A steel wagon wheel under a heavy outdoor smoker turns on this part, in grease, with a hub 60 mm long, 50 across and bored to 25. Inboard the part sits in a 35.3 mm hole in an upright steel plate 8 thick, from which the hub must run at least 5 clear; outboard a washer of 25 bore and 4 thickness and a 6 x 40 spring pin keep the wheel on. The load at the middle of the hub is 1.3 kN standing and 2.6 kN over a bump, and the yearly need is 240.

One piece turned from mild steel bar does the whole job and welds well to its plate. The collar is 35 across and 14 long: 8 fill the plate, and the other 6 hold the hub clear of it and give the hub a shoulder to run against.

The journal is 24.6, which leaves 0.4 play for grease in the 25 bore. Over a bump the moment at the collar is 2,600 x 30 = 78 Nm, and on 1,461 mm³ that is 53 MPa, well below yield.

Lengths follow from the stack: 60 of hub, 0.5 of end play and 4 of washer put the 6 mm cross hole at 67.5. The journal ends at 76, so 5.5 of metal remain beyond the hole. A 1 mm chamfer leads the hub on. The journal is masked when the frame is painted.

The part in OpenSCAD (millimetres):

```openscad
// Stub axle.

$fn = 96;

CHAMFER = 1;

// stub axles
AXLE_D = 24.6;
AXLE_LENGTH = 76;
COLLAR_D = 35;
COLLAR_LENGTH = 14;
AXLE_PIN = 67.5;
AXLE_PIN_D = 6;

module pin_hole() {
    translate([0, 0, AXLE_PIN])
        rotate([0, 90, 0])
            cylinder(d = AXLE_PIN_D, h = 2 * AXLE_D, center = true);
}

difference() {
    rotate_extrude()
        polygon([
            [0, -COLLAR_LENGTH],
            [COLLAR_D / 2, -COLLAR_LENGTH],
            [COLLAR_D / 2, 0],
            [AXLE_D / 2, 0],
            [AXLE_D / 2, AXLE_LENGTH - CHAMFER],
            [AXLE_D / 2 - CHAMFER, AXLE_LENGTH],
            [0, AXLE_LENGTH]
        ]);
    pin_hole();
}
```
